- A wafer rinser's bowl hangs on a steel front plate, with a removable plastic panel over it. This part joins both to the cabinet's side wall; there is one on each side.
- Datum: the panel's lower edge, measured up the panel, which leans back 10 degrees.
- Wall: 12 mm polypropylene, with a rebate 3 mm deep that follows the lean.
- Front plate: 5 mm thick, from 10 to 520 mm. It lies against this part and has M5 screws at 90, 270 and 450 mm.
- Panel: M6 screws at 52 and 486 mm, which pass through the front plate. It comes off for service.
- All screws stand 13 mm from the wall's inner face and reach up to 15 mm behind the plate.
- Room: 28 mm inward from the wall, 50 mm behind the plate; only 31 mm behind it up to a height of 19 mm, where a kerb crosses the deck.
- Load: bowl, drive, rotor and door, about 38 kg (an estimate), partly carried by the deck.
- Surroundings: damp; an 82 °C heater passes 43 mm from the wall.
- 400 a year.

A plain bar does this job, so it is sawn from polypropylene strip, which welds to the wall. It is 510 mm long, to back the front plate over its whole height.

The section is 29 x 25 mm. Of the 29 mm, 3 mm lie in the wall's rebate and 26 mm stand out, which puts the screws in the middle of what is exposed. The 25 mm depth holds the longest screw, which reaches 15 mm in.

The panel comes off for service and the M5 screws carry the bowl; threads cut in polypropylene would wear or creep. The holes are therefore sized for heat-set brass inserts: two of 7 mm for M6 and three of 6 mm for M5.

All five holes go right through. The bar can be turned over and its inserts set from the other face, so one part serves both walls.

Shared by the six M5 screws alone, the weight would shear each with only 38 x 9.81 / 6 = 62 N; the deck helps to carry what overhangs behind the plate.

The model, in CadQuery:

```python
"""Chamber cleat."""

import cadquery as cq

WIDTH = 460
WALL = 12
INSIDE = WIDTH - 2 * WALL
HOUSED = 3
CLEAT = 25
CHAMBER_CLEAT = (10, 520)  # up the leaning panel
PANEL_SCREW_X = 205
CHAMBER_SCREWS = (52, 486)
PLATE_SCREWS = (90, 270, 450)
INSERTS = {5: (6, 10), 6: (7, 12)}  # heat-set, for the screws of front plate (M5) and panel (M6): diameter, length

span = CHAMBER_CLEAT
panel_screws = CHAMBER_SCREWS
plate_screws = PLATE_SCREWS
plate_hole = INSERTS[5][0]

bar = (
    cq.Workplane("XY")
    .moveTo(HOUSED / 2, sum(span) / 2)
    .rect(INSIDE - 2 * PANEL_SCREW_X + HOUSED, span[1] - span[0])
    .extrude(-CLEAT)
    .pushPoints([(0, h) for h in panel_screws])
    .hole(INSERTS[6][0])
    .pushPoints([(0, h) for h in plate_screws])
    .hole(plate_hole)
)

result = bar
```
